- Job: one of two fixed posts on the base of a patient lift. It holds an upright guide rod, on which the seat carriage slides.
- Heights are from the floor. The base rail is a steel tube 50 wide and 25 high, wall 2.5, with its underside at 97.5.
- Guide: 32 mm, foot at 122.5, or at 76.5 in a second setting. A hand knob pins it from the rear at 213, through a threaded boss with a 10 mm spigot.
- The guide runs in two plastic liners of 36 mm outside diameter. The lower is 60 long and stands at 122.5; the upper reaches 30 down from the post's top, under a 20 mm head. Each has a 5.6 mm catch at the front, 25 below its top or shoulder.
- The carriage comes down to 340.
- Load: 255 N m of fore-and-aft bending; 1.5 times that without yield.
- Washed daily. 4,000 a year.

The post is a cantilever that must also hold two liners in line. I take 40 x 2.5 tube in S355, sawn to 182.5 mm, drilled, welded and powder-coated.

It runs right through the rail and 3 mm out below, so that it can be welded to both faces, 25 mm apart. The open foot drains, and lets the guide sink to its lower setting.

Welding distorts the tube, so the 36 mm seat is bored afterwards, from the top down to 122.5. Below that the tube keeps its own bore of 35. The step stops the lower liner, and the 32 mm guide still passes. The wall left is 2 mm: 255,000 / 2161 = 118 MPa at the rail, or 177 at the proof load.

The top is at 277, so the upper liner's head ends at 297, clear of the carriage. The knob's 10 mm hole faces the rear, and two 6 mm holes for the catches face the front.

The model, in FreeCAD:

```python
"""Post."""

import FreeCAD as App
import Part
from FreeCAD import Vector

RAIL_H = 25
COLUMN_D, COLUMN_WALL = 40, 2.5
RAIL_Z = 110
RAIL_TOP, RAIL_UNDER = RAIL_Z + RAIL_H / 2, RAIL_Z - RAIL_H / 2
POST_FOOT, POST_TOP, KNOB_Z = RAIL_UNDER - 3, 277, 213  # the post runs through the rail, is welded to both its faces, and drains below
KNOB_SPIGOT_D = 10
COLUMN_BORE = 36
BUSH_L = 60
BARB_AT = 25
BARB_HOLE = 6
GUIDE_FOOT = RAIL_TOP

foot = Vector(0, 0, POST_FOOT)
post = Part.makeCylinder(COLUMN_D / 2, POST_TOP - POST_FOOT, foot).cut(
    Part.makeCylinder(COLUMN_D / 2 - COLUMN_WALL, POST_TOP - POST_FOOT, foot)
)

knob_hole = Part.makeCylinder(KNOB_SPIGOT_D / 2, COLUMN_D, Vector(0, 0, KNOB_Z), Vector(1, 0, 0))
barb_holes = [
    Part.makeCylinder(BARB_HOLE / 2, COLUMN_D, Vector(0, 0, z - BARB_AT), Vector(-1, 0, 0))
    for z in (POST_TOP, GUIDE_FOOT + BUSH_L)
]
# bored after welding
seat = Part.makeCylinder(COLUMN_BORE / 2, POST_TOP - GUIDE_FOOT, Vector(0, 0, GUIDE_FOOT))

result = post.cut(seat).cut([knob_hole] + barb_holes).removeSplitter()
Part.show(result)
```
